A small box on the back of a toy robot holds its power switch, and this is the lower half. Measured from a level 0.1 mm beneath the underside, midway between two upright pins at x = ±6 mm: each pin has a 3.7 mm shank, which swells to 4.0 mm in its lowest 0.8 mm, and 4.4 mm lips that point along x, catch at 5.1 mm and end at 6.0 mm. The switch board, 18 × 12.1 × 0.8 mm, lies with its underside at 6.2 mm and its middle at y = -4.4; a 1.9 mm hole at x = 0, y = -1 lets the lid's screw through. A two-pole socket hangs under it, 5.6 mm wide, 3.7 mm deep and 6 mm long, with its mouth at y = -10.9. The lid above covers 23.8 × 15 mm, also centred on y = -4.4, and has a 1.6 mm screw's pilot hole at x = 0, y = -1. Two tongues locate it: they stand at x = ±10, 1.2 mm thick and 11.4 mm long, and reach 1 mm down into the tray. A child presses the box on and pulls it off, at about 25 N a pin. 30,000 a year.

Everything here points up or down, so an open-and-shut mould will do, and ABS takes the pull of the pins. The tray follows the lid's outline with walls of 1.1 to 1.2 mm.

Two bosses rise round the pin holes and stop at 5.1 mm, exactly where the lips catch. The pin tips then end 0.2 mm under the board. A third boss rises to the seam at 6.2 mm for the screw, which enters from below, its head sunk to a seat at 4.3 mm so that the box still sits flat. That leaves 1.9 mm of plastic under the head.

Prising the box off loads the bosses sideways, so a block ties them together and to the nearby wall. The socket looks out through a notch that is open at the seam, and the soldered board can be laid in from above.

The part in CadQuery (millimetres):

```python
"""Switch box base."""

import math
import cadquery as cq

P = 6  # hole pitch
GAP = 0.1  # every face stands this far inside its line of the grid
HOLE, CBORE, CBORE_DEPTH = 3.8, 4.6, 0.9
LAND = P - CBORE_DEPTH  # where a pin's lip catches, from the mouth of the hole
WALL = 1.2
DRAFT, SLIDE_DRAFT = 1, 0.6
SERVO_SCREW = 1.6
PORT_PITCH = 2
PORT_H = 3.7
SWITCH_W, SWITCH_Y, SWITCH_H, SWITCH_SEAM = 24, (-12, 3.2), 12, 6.2
SWITCH_SCREW_SEAT = 4.3
SWITCH_MOUTH = -10.9


def lean(depth, angle=SLIDE_DRAFT):
    return depth * math.tan(math.radians(angle))


def peg(origin, diameter, length, draft=DRAFT):
    """A round boss or hole that stands on the origin and narrows along z."""
    top = diameter / 2 - lean(length, draft)
    return cq.Workplane(obj=cq.Solid.makeCone(diameter / 2, top, length, cq.Vector(*origin)))


def pin_hole(x):
    """Runs up from its mouth at z = 0. The counterbore at the mouth takes the swelling at a pin's foot."""
    bore = peg((x, 0, 0), HOLE + 2 * lean(LAND), LAND, SLIDE_DRAFT)
    return bore.union(peg((x, 0, 0), CBORE, CBORE_DEPTH))


def port_width(poles):
    return (poles - 1) * PORT_PITCH + 3.6


SWITCH_MID, SWITCH_D = sum(SWITCH_Y) / 2, SWITCH_Y[1] - SWITCH_Y[0] - 2 * GAP
SWITCH_SCREW, SWITCH_WALL = (0, -1), 1.1


def switch_block(wide, high, deep, radius):
    """A rounded block that hangs from the seam and narrows downwards."""
    seam = cq.Plane((0, SWITCH_MID, SWITCH_SEAM), (1, 0, 0), (0, 0, -1))
    outline = cq.Sketch().rect(wide, high).vertices().fillet(radius)
    return cq.Workplane(seam).placeSketch(outline).extrude(deep, taper=DRAFT)


deep = SWITCH_SEAM - GAP
room = switch_block(SWITCH_W - 2 * (GAP + WALL), SWITCH_D - 2 * SWITCH_WALL, deep - WALL, 0.5)
base = switch_block(SWITCH_W - 2 * GAP, SWITCH_D, deep, 1.5).cut(room)

for s in (-1, 1):
    base = base.union(peg((s * P, 0, 0.5), P + 0.4, LAND - 0.5).intersect(room))
    base = base.cut(pin_hole(s * P))

base = base.union(peg((*SWITCH_SCREW, 0.5), 5.6, SWITCH_SEAM - 0.5))

# ties the three bosses to the wall
tie = cq.Workplane("XY", origin=(0, 0.5, 0.5)).rect(7.4, 4).extrude(LAND - 0.5, taper=DRAFT)
base = base.union(tie)

screw_hole = cq.Workplane("XY", origin=(*SWITCH_SCREW, 0)).circle((SERVO_SCREW + 0.2) / 2).extrude(SWITCH_H)
screw_seat = peg((*SWITCH_SCREW, 0), 3.5, SWITCH_SCREW_SEAT)

half = port_width(2) / 2 + GAP
notch = cq.Workplane("XY", origin=(-half, SWITCH_Y[0] - 1, SWITCH_SEAM - PORT_H - GAP)).box(
    2 * half, SWITCH_MOUTH + 1 - (SWITCH_Y[0] - 1), PORT_H + GAP, centered=False
)

result = base.cut(screw_hole).cut(screw_seat).cut(notch)
```
